Needed: 300 screws a year that lock a marking head to its column. Measured outwards from the column's side, the head's arm lies from 1.5 to 16.5 mm and has an M10 thread through it. A bronze pad, 2.5 mm thick with a 5.02 mm stem 6 mm long, is pressed into the screw's tip. A washer, 2 mm thick, lies on the arm, and a spring, 14 mm outside and 10.8 mm inside, must be held 13 mm long on it so that the loose screw stays where it is left. A lever with a 17 mm long M10 thread works in a plane 35 to 65 mm from the column, and should hang within 30 degrees of straight down when tight, even as the pad wears. A 100 N pull acts on it 73 mm from the screw's axis.

The pull gives 7.3 N m of torque. It also bends the screw, because it acts 46 mm outside the arm: 4.6 N m on a thread root of 8.16 mm is 86 MPa. Tempered 42CrMo4 bar carries that easily and is turned and zinc-plated.

The M10 shank is 29 mm long and ends in a 16 mm shoulder, which holds the spring at 13 mm.

Where a thread comes tight can't be foreseen, so the thick end has three tapped cross holes, 12 mm apart and turned 60 degrees from each other. The lever fits either mouth of each, which gives six directions and always one within 30 degrees of hanging. The 16 mm body leaves 3 mm of metal beside each hole. The tip is reamed 5.00 mm for the pad.

CAD program (build123d, mm):

```python
"""Clamp screw. Origin in the end face of its tip, 2.5 mm outside the column's side; z points outwards. CLAMP_X and LEVER_X are measured from the column's middle."""

import math
from build123d import *

UP = (0, 0, 1)
DRILL_POINT = 140
LEAD_IN = 0.5
COLUMN_W = 105
CLAMP_PAD = (8, 2.5)
CLAMP_PAD_STEM = (5, 6)
CLAMP_THREAD = 10
CLAMP_SHANK_L = 29
CLAMP_SHAFT_D = 16
CLAMP_L = 68
CLAMP_X = COLUMN_W / 2 + CLAMP_PAD[1]
LEVER_X = 115
LEVER_D = 10
LEVER_HOLES = [(LEVER_X - CLAMP_X - 12 * k, math.radians(90 + 60 * k)) for k in range(3)]
ON_BASE = (Align.CENTER, Align.CENTER, Align.MIN)


def facing(point, way, x=None):
    """A place whose z axis points the given way."""
    return Location(Plane(point, x or ((0, 1, 0) if abs(way[0]) > 0.9 else UP if way[0] else (1, 0, 0)), way))


def both(size):
    return (-size / 2, size / 2)


def pin(points, way, d, length, mode=Mode.ADD):
    with Locations(*[facing(p, way) for p in points]):
        Cylinder(d / 2, length, align=ON_BASE, mode=mode)


def drill(points, way, d, depth, blind=False, lead=0):
    """Holes from the points; a blind one ends in the drill's point, and lead is the chamfer at the mouth."""
    pin(points, way, d, depth, Mode.SUBTRACT)
    if blind:
        with Locations(*[facing(p, way) * Pos(0, 0, depth) for p in points]):
            Cone(d / 2, 0, d / 2 / math.tan(math.radians(DRILL_POINT / 2)), align=ON_BASE, mode=Mode.SUBTRACT)
    if lead:
        lead_in(points, way, d, lead)


def lead_in(points, way, d, lead=LEAD_IN):
    with Locations(*[facing(p, way) for p in points]):
        Cone(d / 2 + lead, d / 2, lead, align=ON_BASE, mode=Mode.SUBTRACT)


def turn(profile, mode=Mode.ADD):
    """Revolves a list of (radius, z) about the z axis."""
    with BuildSketch(Plane.XZ) as section:
        Polygon(*profile, align=None)
    revolve(section.sketch, Axis.Z, mode=mode)


def lever_hole(z, angle):
    """Both mouths of a cross hole in the clamp screw."""
    return [(r * math.cos(angle), r * math.sin(angle), z) for r in both(CLAMP_SHAFT_D)]


r, m, t = CLAMP_SHAFT_D / 2, CLAMP_THREAD / 2, CLAMP_SHANK_L
with BuildPart() as screw:
    turn([(0, 0), (m - 1, 0), (m, 1), (m, t), (r - LEAD_IN, t), (r, t + LEAD_IN), (r, CLAMP_L - 1), (r - 1, CLAMP_L), (0, CLAMP_L)])
    drill([(0, 0, 0)], UP, CLAMP_PAD_STEM[0], CLAMP_PAD_STEM[1] + 0.5, lead=LEAD_IN)
    drill([(0, 0, 0)], UP, CLAMP_PAD_STEM[0] - 0.2, CLAMP_PAD_STEM[1] + 1.5, blind=True)
    for z, angle in LEVER_HOLES:
        drill(lever_hole(z, angle)[:1], (math.cos(angle), math.sin(angle), 0), LEVER_D, CLAMP_SHAFT_D)

result = screw.part
```
